- The job: lead one 5 mm three-core cable through the flat end cap of an underwater housing, without a leak along the jacket or between the cores.
- The cap is 9.5 mm thick. Its hole is 8.2 mm, with a seal seat on the wet side 10.6 across and 0.75 deep for an 8 x 1 O-ring.
- Inside, a bought M8 x 1 nut, 4 mm thick and 11 across flats, bears on the cap's dry face.
- The nearest neighbour of the same kind is 14.9 mm away, centre to centre. A box spanner must fit over both ends.
- Without its jacket, the bundle of cores is 3.6 mm across.
- Sea water at 1.5 MPa outside, air inside. Ties elsewhere take the cable's pull.
- Nine go into each vehicle, 2,700 a year.

Water can creep under a cable's jacket, so the jacket has to end inside the resin, where each core is sealed too. The head therefore holds a potting cup 8 mm across and 11 deep: 7 mm for jacket and 4 for bare cores. A 4.2 mm bore leads the cores on. The step between cup and bore backs the resin against 1.5 × 50 mm² = 75 N of water pressure.

The piece is turned from 11 mm hexagon bar in 6061 and anodised. Bar of that size gives the spanner flats without milling, just covers the 10.6 mm seal seat and leaves 1.5 mm round the cup. Its corners are 12.7 mm across, which leaves room for a spanner at 14.9 mm pitch.

The M8 x 1 shank is 16 mm long and passes cap and nut with 2.5 to spare. A 6.6 mm relief lies within the cap's thickness, clear of the nut, and leaves 1.2 mm of wall.

The part in FreeCAD (millimetres):

```python
"""Penetrator."""

import math
import FreeCAD as App
import Part
from FreeCAD import Vector

GLAND_D = 8
GLAND_AF = 11
GLAND_HEAD = 14
GLAND_THREAD = 16
GLAND_BORE = 4.2
POT_D = 8
POT_L = 11


def outline(points):
    """A closed polygon as a face on XZ; it is the half section (radius, height) of a round piece."""
    corners = [Vector(r, 0, z) for r, z in points]
    return Part.Face(Part.makePolygon(corners + corners[:1]))


def hexagon(across_flats, z):
    radius = across_flats / math.sqrt(3)
    corners = [Vector(radius * math.cos(math.radians(60 * i)), radius * math.sin(math.radians(60 * i)), z) for i in range(6)]
    return Part.Face(Part.makePolygon(corners + corners[:1]))


GLAND_RELIEF_D, GLAND_RELIEF = 6.6, (-4.5, -2.5)
GLAND_CORNER_R = GLAND_AF / math.sqrt(3)
GLAND_SECTION = [(GLAND_BORE / 2, -GLAND_THREAD), (GLAND_D / 2 - 0.7, -GLAND_THREAD), (GLAND_D / 2, 0.7 - GLAND_THREAD), (GLAND_D / 2, GLAND_RELIEF[0]), (GLAND_RELIEF_D / 2, GLAND_RELIEF[0]), (GLAND_RELIEF_D / 2, GLAND_RELIEF[1]),
                 (GLAND_D / 2, GLAND_RELIEF[1]), (GLAND_D / 2, 0), (GLAND_CORNER_R + 0.2, 0), (GLAND_CORNER_R + 0.2, GLAND_HEAD - 1.2), (GLAND_CORNER_R - 1, GLAND_HEAD), (POT_D / 2, GLAND_HEAD), (POT_D / 2, GLAND_HEAD - POT_L), (GLAND_BORE / 2, GLAND_HEAD - POT_L)]

part = outline(GLAND_SECTION).revolve(Vector(0, 0, 0), Vector(0, 0, 1), 360)
part = part.common(hexagon(GLAND_AF, -GLAND_THREAD).extrude(Vector(0, 0, GLAND_THREAD + GLAND_HEAD)))

result = part.removeSplitter()
Part.show(result)
```
